Inside a rack power strip, the supply cord must be held to the floor so that no pull, push or twist reaches its joints. Design the piece that does this; 20,000 a year.

The cord has a soft PVC sheath, 8.5 mm round, and lies straight on the floor's insulating film. Take that surface as datum. Two M3 studs stand 11 mm either side of the cord's axis and rise 8.25 above the film. Their flange nuts are 4 high.

The film is flat for 28.5 mm across before it curves up at both sides. Along the cord there are 20 mm free, and above it 30 mm. The nuts are tightened by hand from above, without a torque setting, and must not crush the cord.

The pull is 100 N and air reaches 45 °C. UL 94 V-0; the mould has two halves, no slides.

A clamp under steady load in warm air must not creep, so I choose PBT-GF30 V0, injection moulded.

It is a saddle, 12 mm long with a 2.2 wall, arched over the cord. Its two ears seat on the film before the nuts are tight. The bite is therefore set by the moulding, and a hard turn of the nut cannot crush the cord. The ears are 3 thick, which leaves the stud 1.25 mm above a 4 mm nut. At 28.4 overall they just stay on the flat of the film. Holes of 3.4 clear the studs.

Two teeth, 1.5 wide and 6 apart, press 1.5 mm into the sheath from above. Together they offer 2 × 8.5 × 1.5 = 25.5 mm² against a pull, so 100 N makes about 4 MPa on the PVC. The grip is to be tested.

Each tooth is a crescent that fades out down the sides, so the arch only widens toward its open underside and needs no slide.

The part in FreeCAD (millimetres):

```python
"""Cord clamp. A saddle that holds the cord down on the floor's film. Its ears seat, which sets the bite of its teeth."""

import FreeCAD as App
import Part
from FreeCAD import Vector

CLAMP_PITCH = 22
CLAMP_HOLE = 3.4
CLAMP_L, CLAMP_W, CLAMP_T, CLAMP_EAR_T = 12, 28.4, 2.2, 3
TOOTH_W, TOOTH_H, TOOTH_PITCH = 1.5, 1.5, 6  # two teeth bite into the sheath
CORD_D = 8.5


def arch(width, height):
    spring = height - width / 2
    x = -CLAMP_L / 2
    a = Vector(x, -width / 2, 0)
    b = Vector(x, -width / 2, spring)
    c = Vector(x, width / 2, spring)
    d = Vector(x, width / 2, 0)
    wire = Part.Wire([
        Part.LineSegment(a, b).toShape(),
        Part.Arc(b, Vector(x, 0, height), c).toShape(),
        Part.LineSegment(c, d).toShape(),
        Part.LineSegment(d, a).toShape(),
    ])
    return Part.Face(wire).extrude(Vector(CLAMP_L, 0, 0))


outside, inside = arch(CORD_D + 2 * CLAMP_T, CORD_D + CLAMP_T), arch(CORD_D, CORD_D)
ears = Part.makeBox(CLAMP_L, CLAMP_W, CLAMP_EAR_T, Vector(-CLAMP_L / 2, -CLAMP_W / 2, 0))
clamp = outside.fuse(ears).removeSplitter().cut(inside)

x = -TOOTH_W / 2
a = Vector(x, -CORD_D / 2, CORD_D / 2 - TOOTH_H)
b = Vector(x, -CORD_D / 2, CORD_D / 2)
c = Vector(x, CORD_D / 2, CORD_D / 2)
d = Vector(x, CORD_D / 2, CORD_D / 2 - TOOTH_H)
profile = Part.Wire([
    Part.LineSegment(a, b).toShape(),
    Part.Arc(b, Vector(x, 0, CORD_D), c).toShape(),
    Part.LineSegment(c, d).toShape(),
    Part.Arc(d, Vector(x, 0, CORD_D - TOOTH_H), a).toShape(),
])
tooth = Part.Face(profile).extrude(Vector(TOOTH_W, 0, 0))
for side in (1, -1):
    clamp = clamp.fuse(tooth.translated(Vector(side * TOOTH_PITCH / 2, 0, 0))).removeSplitter()

holes = [
    Part.makeCylinder(CLAMP_HOLE / 2, CLAMP_EAR_T, Vector(0, side * CLAMP_PITCH / 2, 0))
    for side in (1, -1)
]

result = clamp.cut(holes).removeSplitter()
Part.show(result)
```
